Under a drone's hub plate hangs a power board that needs a lid against spray and knocks, quickly removed for service. From the hub's centre on the plate's underside, with y to the rear, the board is 88 x 108 mm, centred at y = -6, and the leads leave its plugs 10 mm down. Its leads rise through 12 mm holes at x = ±57. A battery socket, 18 mm in x by 40 in y, passes down at x = 15, y = -84 to 22 mm below the plate, and a 2.5 mm camera lead leaves forward at x = 44. The plate has M3 threads at x = ±57, y = -111 and 43. The camera's mount begins at y = -126 and a second socket at y = 64. We need 50 a year.

A lid that carries no leads can simply drop off, so everything stays on the plate and the tray only goes round it. It is 132 x 172 mm and 21 mm deep, with 2 mm walls. Its sides clear the lead holes by 1 mm, and 9 mm remain below the leads' centre lines for them to bend.

The floor has a 40.6 x 18.6 mm window, so the tray slips down over the battery socket. The camera's lead passes a 3.5 mm notch that is open to the rim, so it needn't be threaded or unplugged.

At each M3 thread a well leads up to the plate. The screw's head lies deep inside on a 3 mm floor, so short screws do and no head sticks out below.

Wells, window and notch come in one piece from nylon powder, without a mould for 50 a year.

The part in CadQuery (millimetres):

```python
"""Belly tray. z = 0 lies 26.5 mm above the plate's underside."""

import cadquery as cq

CLEAR = {2.2: 2.6, 2.9: 3.4, 3: 3.4, 4: 4.5, 5: 5.5, 6: 6.6}
PLATE_T, HUB_GAP = 3, 47
HUB_OUT = HUB_GAP / 2 + PLATE_T
WELL_D = 11.5
WELL_BORE = 8
WELL_FLOOR = 3
TRAY_W, TRAY_FRONT, TRAY_REAR, TRAY_H, TRAY_WALL = 132, -120, 52, 21, 2
TRAY_Z = -HUB_OUT - TRAY_H
TRAY_SCREWS = [(x, y) for x in (-57, 57) for y in (-111, 43)]
TRAY_NOTCH_X, TRAY_NOTCH = 44, 3.5  # open to the rim, for the camera's lead
SOCKET_X = 15
FEED_MINUS_Y = 74
FEED_PLUS_Y = 94
SOCKET_SIZE = (40, 18)
SOCKET_PLAY = 0.6
SOCKET_Y = (FEED_MINUS_Y + FEED_PLUS_Y) / 2


def rounded_block(width, length, height, radius, center):
    """A block with rounded upright edges, standing on center."""
    return (
        cq.Workplane("XY", origin=center)
        .box(width, length, height, centered=(True, True, False))
        .edges("|Z")
        .fillet(radius)
    )


def screw_cylinders(diameter, height):
    return (
        cq.Workplane("XY", origin=(0, 0, TRAY_Z))
        .pushPoints(TRAY_SCREWS)
        .circle(diameter / 2)
        .extrude(height)
    )


length, floor = TRAY_REAR - TRAY_FRONT, TRAY_Z + TRAY_WALL
middle = TRAY_FRONT + length / 2
tray = rounded_block(TRAY_W, length, TRAY_H, 5, (0, middle, TRAY_Z))
tray = tray.cut(
    rounded_block(
        TRAY_W - 2 * TRAY_WALL,
        length - 2 * TRAY_WALL,
        TRAY_H,
        5 - TRAY_WALL,
        (0, middle, floor),
    )
)
tray = (
    tray.union(screw_cylinders(WELL_D, TRAY_H))
    .cut(screw_cylinders(WELL_BORE, TRAY_H - WELL_FLOOR))
    .cut(screw_cylinders(CLEAR[3], TRAY_H))
)

# the tray slips off over the front socket
socket_length, socket_width = [size + SOCKET_PLAY for size in SOCKET_SIZE]
tray = tray.cut(
    rounded_block(socket_width, socket_length, TRAY_WALL, 2, (SOCKET_X, -SOCKET_Y, TRAY_Z))
)

notch = cq.Workplane("XY", origin=(TRAY_NOTCH_X, TRAY_FRONT, -HUB_OUT - TRAY_NOTCH)).box(
    TRAY_NOTCH, 4 * TRAY_WALL, TRAY_NOTCH, centered=(True, True, False)
)

result = tray.cut(notch)
```
